This part joins a humanoid robot's pelvis to its upper body and lets the body pitch from -15 to 35 degrees and roll 18 degrees each way. Take the pitch axis as datum, with x forward. On that axis, two hardened sleeves of 21 mm bore, 25 mm outside and 7.2 mm length must be carried. They run in pelvis bushes whose flange faces stand 8 mm apart, 4 mm either side of the middle. The roll axis lies 40 mm higher, along x. There, 10 mm pins stand in two tabs with inner faces at x = 35 and x = -40, and turn in flanged bushes of 12 mm outside diameter, 12 mm long, with flanges 1 mm thick. The cross passes 60 N m of twist about the vertical and 2.3 kN downward. Fifty are needed yearly.

Only 8 mm is free between the pelvis bushes, so the middle of the cross is a 7.6 mm web with 0.2 mm of play on each side. That web decides the material. A twist of 60 N m puts about 95 MPa of shear into its 38 x 7.6 mm section just above the trunnions' bore, and it reverses with every turn of the body. That would leave 7075 aluminium no margin in the long run, so I mill the cross from 42CrMo4.

The trunnions are 21 mm across and one with the web, since there is no room for a joint. They are hollow, with a 17 mm bore. Twist loads each with 60 N m / 15 mm = 4 kN, about 35 MPa of mean shear with the downward load. The hardened sleeves spare me grinding journals right up against the web.

The web widens upward into a bar 20 mm square and 72.6 mm long, bored 12 mm right through. Its ends leave room for the bush flanges and 0.2 mm of play at each tab.

CAD program (OpenSCAD, mm):

```openscad
// Waist cross. Origin on the pitch axis. Its two trunnions are one with it.

$fn = 96;
eps = 0.01;

WAIST_ROLL_UP = 40;
LEAD = 0.5;  // lead-in chamfer

BUSH = [10, 12, 12, 18, 1];
WAIST_BUSH = [25, 28, 7, 35, 1.5];
PIVOT_PLAY = 0.2;  // in front of each flange
PIVOT_WEB = 7.6;
CROSS_GAP = BUSH[4] + PIVOT_PLAY;
TAB_FRONT = 35;
TAB_BACK = -40;

back = TAB_BACK + CROSS_GAP;
front = TAB_FRONT - CROSS_GAP;
half = PIVOT_WEB / 2;
trunnion = 21;
hub = WAIST_BUSH[3];
end = half + PIVOT_PLAY + WAIST_BUSH[2];

// The sketch with its inside corners rounded.
module blended(r) {
    offset(r = -r) offset(delta = r) children();
}

// The sketch is in (x, z).
module along_y(y0, y1) {
    translate([0, y1, 0])
        rotate([90, 0, 0])
            linear_extrude(y1 - y0) children();
}

// A flat-bottomed bore from the origin into -z, with a lead-in.
module bore(d, depth, lead = LEAD) {
    translate([0, 0, -depth])
        cylinder(d = d, h = depth + eps);
    translate([0, 0, -lead])
        cylinder(r1 = d / 2, r2 = d / 2 + lead + eps, h = lead + eps);
}

module bar() {
    translate([back, WAIST_ROLL_UP - 10])
        square([front - back, 20]);
}

module cross() {
    difference() {
        union() {
            along_y(-half, half)
                blended(3.2) {
                    polygon([[-17, 0], [17, 0], [24, WAIST_ROLL_UP], [-28, WAIST_ROLL_UP]]);
                    circle(d = hub);
                    bar();
                }
            along_y(-10, 10) bar();
            along_y(-end, end) circle(d = trunnion);
        }
        along_y(-end - eps, end + eps) circle(d = 17);
        translate([front, 0, WAIST_ROLL_UP])
            rotate([0, 90, 0])
                bore(BUSH[1], front - back + eps);
    }
}

cross();
```
